Design the fixed shaft at the cable end of a drum motor. It holds up one end of the drum and brings the supply in. The datum is the mouth of the motor's hub; distances run outward.

- Hub: 20 mm bore, 27 mm deep, of which the shaft may fill 24 mm, with a 5 mm cross pin 9 mm inside the mouth.
- Drum bearing 6203 (17 mm bore), from 133 to 145 mm, needing a stop on its inner side with 0.3 mm end play.
- Oil seal for a 17 mm shaft, from 145.7 to 152.7 mm.
- End cap: 15 mm bore, floor at 176 mm, locked by an M8 set screw at 166.5 mm.
- Six cable cores come in through the cap. Inside the drum they meet six leads in crimped joints, 3.2 × 15 mm. The joints must be laid in from above and sealed in resin, so that no oil reaches the cable.
- The 1,150 N on the bearing gives 38 N·m of bending from there to the hub.
- 10,000 a year, running in oil.

Steel C45 carries the bending and can be hardened where the seal runs. The shaft is 200 mm long and mainly turned, with the journal ground.

The hub seat is 19.97 mm, so it turns freely until the cross-pin holes line up. The body is 22 mm and forms both shoulders. The bearing and seal share a 16.99 mm journal, and a cone then drops to 14.97 mm so that the seal's lip slides on unhurt.

An 8 mm bore carries the cores to a trough 60 mm long and 12 mm wide. Three joints side by side at 3.8 mm pitch take 10.8 mm, and two layers hold all six. Being open on one side, the trough lets joints and resin in from above. Its floor leaves 6.5 mm of steel.

The weakest section is the relief at the bearing's shoulder, 16.39 mm across. There 38 N·m over 408 mm³ gives 93 MPa, well within C45.

CAD program (build123d, mm):

```python
"""Cable shaft. z = 0 is the end in the motor's hub, 24 mm inside the hub's mouth, and z runs outward; the cable's bore ends in the trough."""

from build123d import *

WIDTH = 412
HOUSING_L = 26
SET_SCREW_Z = 7.5
CAP_BORE_END = 17
JOURNAL_D, SHAFT_END_D, SHAFT_D, SEAT_D, SEAT_PLAY, SEAT_L = 16.99, 14.97, 22, 20, 0.03, 24  # g6 journals: the inner rings stand still, and slide
JOURNAL_L = 21.5
LEAD_IN = 2.5
COLLAR = 2
CABLE_BORE = 8
SHIM, END_PLAY = 0.5, 0.3  # the shim is picked to leave the drum this play
FLAT_X, FLAT_L, HUB_D, CROSS_PIN_D, CROSS_PIN_IN = 6.5, 10, 30, 5, 9
RELIEF_W, RELIEF_DEPTH = 2, 0.3
TROUGH_W = 12
TROUGH_L = 60
TROUGH_FLOOR = -4.5
TROUGH_Y = 140
STACK_L = 70
SHIELD_L = 33
FACE = 8
THRUST, FLOAT = 0.5, 0.25  # allowances in the drum's gear, whose length helps to place this shaft
PLANET_2_L = FACE + 2 * THRUST
BOX_L = 24
POST_H = 2 * (PLANET_2_L + FLOAT)
FACE_Y = WIDTH / 2
GEAR_SHAFT_Y = -FACE_Y + HOUSING_L + SHIM
PLATE_Y = GEAR_SHAFT_Y + COLLAR + SEAT_L
BOX_Y = PLATE_Y + POST_H
FRONT_Y = BOX_Y + BOX_L + SHIELD_L
REAR_Y = FRONT_Y + STACK_L
REAR_HUB_END = SHIELD_L + SEAT_L - 2
CABLE_SHAFT_Y = REAR_Y + REAR_HUB_END - SEAT_L
CABLE_SHAFT_L = FACE_Y + CAP_BORE_END - CABLE_SHAFT_Y


def section(*points):
    """Half section to revolve about z, from (radius, z) corners; a third number is the corner's radius."""
    with BuildSketch(Plane.XZ) as half:
        Polygon(*[p[:2] for p in points], align=None)
        for r, z, corner in (p for p in points if len(p) == 3):
            fillet(half.vertices().sort_by_distance((r, z))[0], corner)
    return half.sketch


def journal(length):
    """Outline from the bearing's shoulder outward: relief, bearing seat and seal track, lead-in, and an end that the seal's lip clears."""
    r, end = JOURNAL_D / 2, SHAFT_END_D / 2
    return [(SHAFT_D / 2, -0.5), (SHAFT_D / 2 - 0.5, 0), (r - RELIEF_DEPTH, 0), (r - RELIEF_DEPTH, RELIEF_W), (r, RELIEF_W),
            (r, JOURNAL_L), (end, JOURNAL_L + LEAD_IN), (end, length - 0.4), (end - 0.4, length)]


def hub_seat():
    """Outline from the shoulder along the seat, which turns in its hub until the cross pin finds both holes."""
    r = (SEAT_D - SEAT_PLAY) / 2
    return [(SHAFT_D / 2, 0), (r - RELIEF_DEPTH, 0), (r - RELIEF_DEPTH, RELIEF_W), (r, RELIEF_W), (r, SEAT_L - 1.5), (r - 0.5, SEAT_L)]


GEAR_JOURNAL_L, CABLE_JOURNAL_L = (gap + HOUSING_L + CAP_BORE_END for gap in (SHIM, END_PLAY))
CABLE_SHOULDER = CABLE_SHAFT_L - CABLE_JOURNAL_L
FLAT_IN = CAP_BORE_END - SET_SCREW_Z
TROUGH_Z = TROUGH_Y - CABLE_SHAFT_Y
TROUGH_END = TROUGH_Z + TROUGH_L / 2


def trough(top):
    with BuildPart() as room:
        with BuildSketch(Plane.YZ.offset(TROUGH_FLOOR)):
            with Locations((0, TROUGH_Z)):
                SlotOverall(TROUGH_L, TROUGH_W, rotation=90)
        extrude(amount=top - TROUGH_FLOOR)
    return room.part


bore, floor = CABLE_BORE / 2, TROUGH_END - TROUGH_W / 2
with BuildPart() as shaft:
    revolve(section((0, 0), *[(r, SEAT_L - z) for r, z in hub_seat()[::-1]], *[(r, CABLE_SHOULDER + z) for r, z in journal(CABLE_JOURNAL_L)],
                    (bore + 0.5, CABLE_SHAFT_L), (bore, CABLE_SHAFT_L - 0.5), (bore, floor), (0, floor)), Axis.Z)
    with Locations((FLAT_X, 0, CABLE_SHAFT_L - FLAT_IN)):
        Box(SHAFT_D, SHAFT_D, FLAT_L, align=(Align.MIN, Align.CENTER, Align.CENTER), mode=Mode.SUBTRACT)
    with Locations(Pos(0, 0, SEAT_L - CROSS_PIN_IN) * Rot(0, 90, 0)):
        Cylinder(CROSS_PIN_D / 2, HUB_D, mode=Mode.SUBTRACT)
    add(trough(SHAFT_D), mode=Mode.SUBTRACT)

result = shaft.part
```
